The mast of a wall printer has two posts, each split so that the machine passes a doorway. This is the lower half of one post. A printing carriage climbs on rollers along its outer side.

From the foot:
- Stands on a 7.94 mm deck, drawn down by one central M8 x 30 screw from below
- The upper half continues at 1,470 mm, located by a central 8 x 40 mm dowel that stays in the lower half
- Rollers are 34 mm in diameter and 12 mm wide, with a 6.2 mm flat and 45° flanks; they need a continuous track along the post
- Rungs, brackets and buffers fix to the other three sides, at heights set during assembly, by M6 nuts 16 mm wide and 4.5 mm thick
- Room across: 45 x 45 mm
- Roller force up to 200 N
- Visible; 400 a year

Fittings on three sides at adjustable heights, plus a roller track, point to a slotted profile. A 40 x 40 mm extrusion in 6063-T6 gives all of it in one section, with no machining along the length.

Each slot is 8.2 mm wide with 2.5 mm lips, and opens to 21 mm behind them for the nuts. A 1.5 mm, 45° bevel at the mouth matches the rollers' flanks, so the slot also guides the carriage.

The core is extruded at 6.8 mm, the tapping size for M8. The foot only needs a 24 mm deep thread; the screw enters by 22 mm. At the top the core is reamed to 7.98 mm, 25 mm deep. That grips the 8 mm dowel by 0.02 mm and leaves 5 mm below its 20 mm of insertion.

The piece is sawn to 1,470 mm and anodised gold.

The model, in CadQuery:

```python
"""Lower upright."""

import cadquery as cq

TAP_DRILL = {3: 2.5, 4: 3.3, 5: 4.2, 6: 5, 8: 6.8}
CORE_PIN = (8, 40)
PIN_FIT = 0.02
CORE_THREAD = 24
CORE_SEAT = 25
PROFILE, SLOT_W, SLOT_VEE, SLOT_LIP, SLOT_ROOM, SLOT_FLOOR = 40, 8.2, 1.5, 2.5, 21, 6  # 40 x 40, slot 8
LOWER_L = 1470


def profile_section():
    """The mast profile's outline."""
    face, mouth, room = PROFILE / 2, SLOT_W / 2, SLOT_ROOM / 2
    slot = [(face, mouth + SLOT_VEE), (face - SLOT_VEE, mouth), (face - SLOT_LIP, mouth), (face - SLOT_LIP, room), (room + 1.2, room), (SLOT_FLOOR, SLOT_FLOOR - 1.2)]
    side = [(u, -v) for u, v in slot] + slot[::-1] + [(face, face)]
    turns = ((1, 0), (0, 1), (-1, 0), (0, -1))
    return [(u * c - v * s, u * s + v * c) for c, s in turns for u, v in side]


def mast_profile(length):
    face, room = PROFILE / 2, SLOT_ROOM / 2
    low, high = room + 1.6, face - 1.6
    hollows = (
        cq.Workplane("XY")
        .rarray(low + high, low + high, 2, 2)
        .rect(high - low, high - low)
        .extrude(length)
        .edges("|Z")
        .fillet(0.5)
    )
    return (
        cq.Workplane("XY")
        .polyline(profile_section())
        .close()
        .extrude(length)
        .edges("|Z")
        .filter(lambda e: abs(e.Center().x) + abs(e.Center().y) > PROFILE - 1)
        .fillet(2)
        .cut(hollows)
        .faces(">Z")
        .workplane(origin=(0, 0, length))
        .hole(TAP_DRILL[8])
    )


result = (
    mast_profile(LOWER_L)
    .faces("<Z")
    .workplane(origin=(0, 0, 0))
    .hole(8, CORE_THREAD)
    .faces(">Z")
    .workplane(origin=(0, 0, LOWER_L))
    .hole(CORE_PIN[0] - PIN_FIT, CORE_SEAT)
)
```
